- Keeps spray and hose water out of a bay, between its flat deck and the plastic canopy lowered over it.
- Datum: deck's top, z = 0; x across, y outward from the aircraft's middle.
- At z = 0 the canopy's inner wall runs 3.3 mm inside lines through (±88, 250), (±118, 229), (±174.5, 229), (±174.5, 277), (±238, 367), (±129, 458), (±103, 466.5), (±70.6, 466.5) and (±59, 454.4), but only 2.9 mm inside the two short slanted ones from (±70.6, 466.5) to (±59, 454.4). It leans in by 2 degrees going up, or 0.6 degrees inside x = ±70.6 at the outer end.
- Openings in that wall reach z = 5, and z = 10 within x = ±32 at the outer end.
- In the middle of that outer opening a fixed, round metal collar starts at y = 450. It is 31 mm wide at z = 0 and rises to z = 5.
- M4 screw heads, 4 mm high, stand on the deck near its edge.
- A circuit board is lifted out through |x| < 75, y = 284 to 350.
- The canopy comes off for service and goes back on.
- 300 a year.

The canopy comes straight down, so the seal works sideways: its edge presses on the wall. Sponge is soft enough for that and gives way over the screw heads. A steel rule cuts it from sheet in one stroke, and adhesive holds it to the deck.

The outline is 1.3 mm larger than the wall at deck level, but only 0.9 mm on the two short slants at the outer end. As the wall leans in, the squeeze grows to 1.7 mm at the top edge along most of the sides; the rounded corners get less. The sheet is 12 mm thick because the highest opening reaches 10 mm. Only 2 mm of contact is left there, against 7 mm over the other openings, so that spot needs a spray test. Just below it the collar pushes the sponge's edge back by up to 2.4 mm, which can ease it off the wall, so the test must be made with the collar in place.

The inner opening starts at y = 283, just clear of the board's path. The ring stays at least 21 mm wide, enough to hold its shape and its glue.

The part in CadQuery (millimetres):

```python
"""Rear bay seal."""

import math
import cadquery as cq


def tan(degrees):
    return math.tan(math.radians(degrees))


def whole(half):
    """An outline from its right half, which runs anticlockwise."""
    return half + [(-p[0], *p[1:]) for p in reversed(half)]


BOX = 40
PLATE = 2
DECK_TOP = BOX / 2 + PLATE
CANOPY_WALL = 2
CANOPY_DRAFT = 2
CANOPY_RIM = -16
CANOPY_SIDE = 174.5
CANOPY_END = 466.5
CANOPY_NOSE = [(CANOPY_SIDE, 277, 12), (238, 367, 7), (129, 458, 7), (103, CANOPY_END, 12)]
CANOPY_PLAN = {"Front": [(122, 270, 8), (156, 229, 12), (CANOPY_SIDE, 229, 8), *CANOPY_NOSE],
               "Rear": [(88, 250, 12), (118, 229, 12), (CANOPY_SIDE, 229, 8), *CANOPY_NOSE]}
BROW = (72, 59, 453, 56, 6)  # a pocket in the canopy's outer end, round an arm: half width at its mouth and at its back, y of its back, height of its opening (not used here), corner
BROW_WALL, CORE_DRAFT = 1.5, 0.6  # thickness of the pocket's wall, and its lean in degrees
SEAL_T, SEAL_SQUEEZE = 12, 1.3  # a sponge gasket on the deck presses on the inside of the canopy's wall all round
SEAL_OPENING = [(150, 283, 12), (200, 358, 12), (140, 402, 12), (106, 430, 6)]


def inset(points, by):
    """An anticlockwise outline with each side moved inward."""
    moved = []
    for a, b, c in zip(points[-1:] + points[:-1], points, points[1:] + points[:1]):
        u, v = (cq.Vector(p[1] - q[1], q[0] - p[0]).normalized() for p, q in ((a, b), (b, c)))
        step = (u + v) * (by / (1 + u.dot(v)))
        moved.append((b[0] + step.x, b[1] + step.y, *b[2:]))
    return moved


def outline(points):
    """A closed wire through corners (x, y, radius)."""
    wire = cq.Wire.makePolygon([cq.Vector(x, y) for x, y, _ in points], close=True)
    for x, y, radius in points:
        corner = min(wire.Vertices(), key=lambda v: (v.Center() - cq.Vector(x, y)).Length)
        wire = wire.fillet2D(radius, [corner])
    return wire


def pocket_plan(y):
    """The pocket's right half, from its back out to y."""
    mouth, back, deep, _, corner = BROW
    return [(back, deep, corner), (back + (mouth - back) * (y - deep) / (CANOPY_END - deep), y)]


def seal_rim(end):
    """The seal's free outer edge, which overlaps the canopy's wall by the squeeze."""
    skirt = (DECK_TOP - CANOPY_RIM) * tan(CANOPY_DRAFT) + CANOPY_WALL
    thinner = skirt - (DECK_TOP - CANOPY_RIM) * tan(CORE_DRAFT) - BROW_WALL
    back, mouth = ((x, y + thinner) for x, y, *_ in pocket_plan(CANOPY_END - thinner))
    return inset(whole([*CANOPY_PLAN[end], (*mouth, 2), (*back, BROW[4] + 2)]), skirt - SEAL_SQUEEZE)


end = "Rear"

result = (
    cq.Workplane("XY")
    .newObject([outline(seal_rim(end)), outline(whole(SEAL_OPENING))])
    .toPending()
    .extrude(SEAL_T)
)
```
